Two of these fingers let a pneumatic gripper pick plastic mouse covers out of a tray. 80 a year.

Datum: middle of the jaw's outer face, between its two M4 threads, which lie 6 mm above and below it.

- The jaws' outer faces are 70 mm apart when open, and each moves in by 8 mm.
- The covers are 57 mm wide. Their crown stands 30 mm above the tray.
- A suction cup between the fingers ends 28 mm below the datum and must not touch the crown.
- The jaw ends 14 mm below the datum.
- Grip: 45 N at 5 bar, 56 N at most.
- The finger must not mark the covers with sharp edges, and should be light.

With the fingertips at the tray's surface, the crown is 30 mm above them and the cup must stay higher still. So the finger has to reach at least 58 mm below the datum. I make it 60 mm.

A flat blade does the job, because the jaws already stand 70 mm apart. They close by 6.5 mm a side onto the cover and keep 1.5 mm of stroke in hand. It is cut by laser from 5 mm plate of 6061-T6, drilled, tumbled to take the edges off, and anodised.

The highest stress is at the lower screw hole. The covers are widest just above the tray, so they press near the fingertip, at most 54 mm below that hole. There 56 N acts on 54 mm, and the 16 mm blade has 11.5 mm of width left beside the 4.5 mm hole, which gives 63 MPa, about a quarter of the 240 MPa at which 6061-T6 yields. Below, the moment falls, so the blade narrows to 10 mm. It ends in a round pad 14 mm across, which has no corner to dig into the cover.

The model, in OpenSCAD:

```openscad
// Long finger.

$fn = 96;

eps = 0.01;

clear_4 = 4.5;
finger_holes = [[0, -6], [0, 6]];
finger_t = 5;
long_finger = [16, 60];  // 70 mm open, 54 shut, for the 57 mm covers
corner_r = 3;
tip_d = 14;

// Rounds the inner corners, then the outer ones.
module rounded(r) {
    offset(r = r) offset(delta = -r)
        offset(r = -r) offset(delta = r)
            children();
}

// It lies on its jaw with z = 0, and points along -y.
module make_long_finger() {
    w = long_finger[0] / 2;
    tip = -long_finger[1];
    top = finger_holes[1][1] + 7;

    difference() {
        linear_extrude(finger_t) {
            rounded(corner_r)
                polygon([
                    [-w, top], [-w, tip + 32], [-5, tip + 20], [-5, tip + 7],
                    [5, tip + 7], [5, tip + 20], [w, tip + 32], [w, top]
                ]);
            translate([0, tip + 7])
                circle(d = tip_d);
        }
        for (p = finger_holes)
            translate([p[0], p[1], -eps])
                cylinder(d = clear_4, h = finger_t + 2 * eps);
    }
}

make_long_finger();
```
